A sealed motor housing on a pond crawler needs an output shaft that takes all side load off the gear motor. Four a year. z runs forward from the motor's face; mm.

- Drive comes from a slot 3.2 wide across the end of a 9 mm coupling, from z 10.5 to 13.5. The coupling may be slightly out of line.
- Two ball bearings, 8 x 16 x 5, start at z 14 and 24.5. Their inner rings are 10.6 across. The rear one goes in first, then the shaft, then the front one, all from the front.
- A lip seal runs on 8 mm from z 30 to 34.
- A mitre gear with a 5 mm bore has its back at z 35.5. A 1.5 mm pin goes through its hub 3.3 from the back.
- Torque: 0.9 N m at peak. The gear pushes sideways with 133 N at z 44.7.
- Grease and some water outside the seal.

The gear hangs in front of both bearings, so the front one carries 133 x (10.5 + 17.7) / 10.5 = 357 N. The shaft therefore keeps its full 8 mm through both bearings and the seal, and steps down only at the gear. It is turned from 303 stainless, which resists rust under the seal's lip.

The bearing seats are 8.009 mm, a light press. Between them a 10 mm collar holds the inner rings apart and fixes the shaft lengthwise.

At the rear, two milled flats leave a 3 mm tang. It has 0.2 mm of play in the slot, so it passes torque but lets the coupling sit slightly out of line. Twisting it with 0.9 N m gives about 50 MPa.

The front end is 4.98 mm across and 9 mm long. The gear seats on its shoulder, which sets the mesh, and a 1.5 mm cross-hole takes the pin.

The model, in CadQuery:

```python
"""Pod shaft."""

import cadquery as cq

POD_NOSE = 34
BEARING_W = 5
BEARING_Z = (14, 24.5)
BEARING_SEAT_D = 8.009
TANG_W = 3
TANG_Z = 11
SHAFT_COLLAR_D = 10
GEAR_BORE = 5
GEAR_PIN_D = 1.5
GEAR_PIN_Z = 3.3
POD_GEAR_Z, POD_TIP_D, POD_TIP_L = POD_NOSE + 1.5, 4.98, 9  # the gear seats on the shaft's shoulder
SIDES = (1, -1)


def turn(profile):
    """An outline in r, z, revolved about z."""
    return cq.Workplane("XZ").polyline(profile).close().revolve(360, (0, 0), (0, 1))


def flats(across, z0, z1):
    """Two flats on a round piece that stands on z, facing its y."""
    return (
        cq.Workplane("XY", origin=(0, 0, z0))
        .pushPoints([(0, s * (across + SHAFT_COLLAR_D) / 2) for s in SIDES])
        .rect(SHAFT_COLLAR_D, SHAFT_COLLAR_D)
        .extrude(z1 - z0)
    )


def pin_hole(z, across):
    return cq.Workplane("YZ", origin=(0, 0, z)).circle(GEAR_PIN_D / 2).extrude(across / 2, both=True)


r, collar, tip, end = BEARING_SEAT_D / 2, SHAFT_COLLAR_D / 2, POD_TIP_D / 2, POD_GEAR_Z + POD_TIP_L
back, front = BEARING_Z[0] + BEARING_W, BEARING_Z[1]
shaft = (
    turn([(0, TANG_Z), (r - 0.5, TANG_Z), (r, TANG_Z + 0.5), (r, back), (collar, back), (collar, front), (r, front), (r, POD_GEAR_Z - 0.8), (r - 0.3, POD_GEAR_Z),
          (tip, POD_GEAR_Z), (tip, end - 0.3), (tip - 0.3, end), (0, end)])
    .cut(flats(TANG_W, TANG_Z, BEARING_Z[0]))
    .cut(pin_hole(POD_GEAR_Z + GEAR_PIN_Z, GEAR_BORE))
)

result = shaft
```
